- Drives a robot's swinging link from a motor below, through a hollow shaft, in vacuum.
- Heights are from its lower end. Bearing pair: bore 50, from 11 to 27, with a fixed lip of 62.5 bore above it to 29.5.
- From 39.5 to 110.5 it runs in a turning bore of 34.
- Upper bearing: bore 30, 7 wide, from 111. Its inner ring must sit tight.
- The link's underside is at 122, with a 30.04 seat 3 deep, four M5 on an 18 circle and a 3 mm dowel at radius 10.5.
- The rotor bolts to the lower end with six M4 on a 42 circle, and a 3 mm dowel there.
- Worst load: 12 N m of torque, 170 N sideways 35 mm above the upper bearing's middle, and 12 N m of tilt.
- 300 a year.

The hollow shaft goes over it from above, so every diameter above the bearing shoulder has to pass a 34 bore. I make the body 32, solid, with 1 mm of clearance. Torque twists it by 16 × 12 000 / (π × 32³) = 1.9 MPa, and the bending at the upper bearing, 170 × 0.035 + 12 = 18 N m, stays under 10 MPa even with the screw holes there.

The lower journal is 50, large enough for the rotor's screw circle, and ends in a 54 shoulder that clears the fixed lip. The upper journal is ground to 30.01 h5 so the inner ring is tight, and runs on 3 mm into the link's seat to centre it.

Both bearing seats must be in line over about 95 mm, so they are ground between centres, and the centre holes stay in the ends. I turn it from 304 bar, which needs no plating in vacuum.

CAD program (build123d, mm):

```python
"""Inner shaft. Here z counts from the underside of the robot's drive, 20.5 below the shaft's lower end: take off 20.5 for the brief's heights."""

import math
from build123d import *

LEAD = 0.5
DOWEL_FIT = 0.02  # a dowel is this tight in one piece and this free in the other
PITCH = {2: 0.4, 3: 0.5, 4: 0.7, 5: 0.8, 6: 1.0}
RUN_OUT = 3  # pitches of core hole under a blind thread


def polar(radius, angles, centre=(0, 0)):
    return [(centre[0] + radius * math.cos(math.radians(a)), centre[1] + radius * math.sin(math.radians(a))) for a in angles]


def ring(radius, count, start=0, centre=(0, 0)):
    return polar(radius, [start + k * 360 / count for k in range(count)], centre)


TIER = 45
MAIN_BEARING = JOURNAL_D, BEARING_D, BEARING_W = 50, 66, 8
BEARING_Z = 31.5
BEARING_TOP = BEARING_Z + 2 * BEARING_W
INNER_LAND_D = 54
SHAFT_END = 20.5
HUB_SPOTS, HUB_TAP = ring(21, 6), (4, 8)
HUB_PIN_SPOT, SHAFT_PIN = polar(21, [30]), (3, 8)
FLANGE_T = 16
NECK_H = 10
FLANGE_TOP = NECK_H + FLANGE_T
TABLE_Z, TABLE_T = 2 * TIER + FLANGE_TOP + 2.5, 22
TABLE_TOP = TABLE_Z + TABLE_T
CRANK_Z = TABLE_TOP + 2
INNER_BODY_D = 32
SHOULDER_H = 3.5
PILOT_BEARING = PILOT_D, PILOT_OD, PILOT_W = 30, 42, 7
PILOT_Z = TABLE_TOP - 9
PILOT_JOURNAL_D = PILOT_D + 0.01  # ground to h5, which is the bearing's k5
SPIGOT_H, CENTRE_D = 3, 4
INNER_TOP = CRANK_Z + SPIGOT_H
CRANK_SPOTS, CRANK_TAP, CRANK_PIN_SPOT = ring(9, 4, 45), (5, 11.5), polar(10.5, [0])


def outline(points):
    """A turned profile, given as (diameter, z) or (diameter, z, chamfer), as (radius, z) with the chamfers cut."""
    corners, out = [Vector(p[0] / 2, p[1]) for p in points], []
    for k, (p, corner) in enumerate(zip(points, corners)):
        sides = (corners[k - 1], corners[(k + 1) % len(corners)])
        out += [corner + (side - corner).normalized() * p[2] for side in sides] if len(p) > 2 else [corner]
    return [(v.X, v.Y) for v in out]


def section(points):
    return Face(Wire.make_polygon([(r, 0, z) for r, z in outline(points)]))


def downward(z, spots=((0, 0),)):
    return Locations(*[(x, y, z) for x, y in spots])


def upward(z, spots=((0, 0),)):
    return Locations(*[Location((x, y, z), (180, 0, 0)) for x, y in spots])


def point_depth(d):
    return d / 2 / math.tan(math.radians(59))


class RoundCut(BasePartObject):
    """A hole along -z, by the (diameter, z) of its wall."""

    def __init__(self, wall):
        ends = [(0, wall[-1][1])] * (wall[-1][0] > 0) + [(0, wall[0][1])]
        super().__init__(Solid.revolve(section(wall + ends), 360, Axis.Z), mode=Mode.SUBTRACT)


class TappedHole(RoundCut):
    def __init__(self, d, depth):
        core, drilled = d - PITCH[d], depth + RUN_OUT * PITCH[d]
        super().__init__([(d, 0), (d, -depth), (core, -depth), (core, -drilled), (0, -drilled - point_depth(core))])


def dowel_depth(pin, seated=None):
    """A reamed hole takes half of its pin, unless told otherwise."""
    return seated or pin[1] / 2 + 0.5


def dowel_bore(pin, seated=None):
    return round(pin[0] + (-DOWEL_FIT if seated else DOWEL_FIT), 2)


class DowelHole(RoundCut):
    def __init__(self, pin, seated=None):
        d, core, depth = dowel_bore(pin, seated), pin[0] - 0.2, dowel_depth(pin, seated)
        super().__init__([(d, 0), (d, -depth), (core, -depth), (core, -depth - 1), (0, -depth - 1 - point_depth(core))])


def journal(base):
    """A shaft's lower end: the seat of its bearings and the shoulder above them."""
    return [(JOURNAL_D, base + SHAFT_END, LEAD), (JOURNAL_D, base + BEARING_TOP), (INNER_LAND_D, base + BEARING_TOP)]


INNER_SHAFT = [(0, SHAFT_END)] + journal(0) + [
    (INNER_LAND_D, BEARING_TOP + SHOULDER_H, LEAD), (INNER_BODY_D, BEARING_TOP + SHOULDER_H), (INNER_BODY_D, PILOT_Z), (PILOT_JOURNAL_D, PILOT_Z),
    (PILOT_JOURNAL_D, INNER_TOP, LEAD), (0, INNER_TOP)]

with BuildPart() as shaft:
    revolve(section(INNER_SHAFT), Axis.Z)
    for end in (downward(INNER_TOP), upward(SHAFT_END)):
        with end:
            RoundCut([(CENTRE_D, 0), (0, -CENTRE_D / 2 / math.tan(math.radians(30)))])  # centre hole, for grinding
    with downward(INNER_TOP, CRANK_SPOTS):
        TappedHole(*CRANK_TAP)
    with downward(INNER_TOP, CRANK_PIN_SPOT):
        DowelHole(SHAFT_PIN, SHAFT_PIN[1] / 2)
    with upward(SHAFT_END, HUB_SPOTS):
        TappedHole(*HUB_TAP)
    with upward(SHAFT_END, HUB_PIN_SPOT):
        DowelHole(SHAFT_PIN, SHAFT_PIN[1] / 2)

result = shaft.part
```
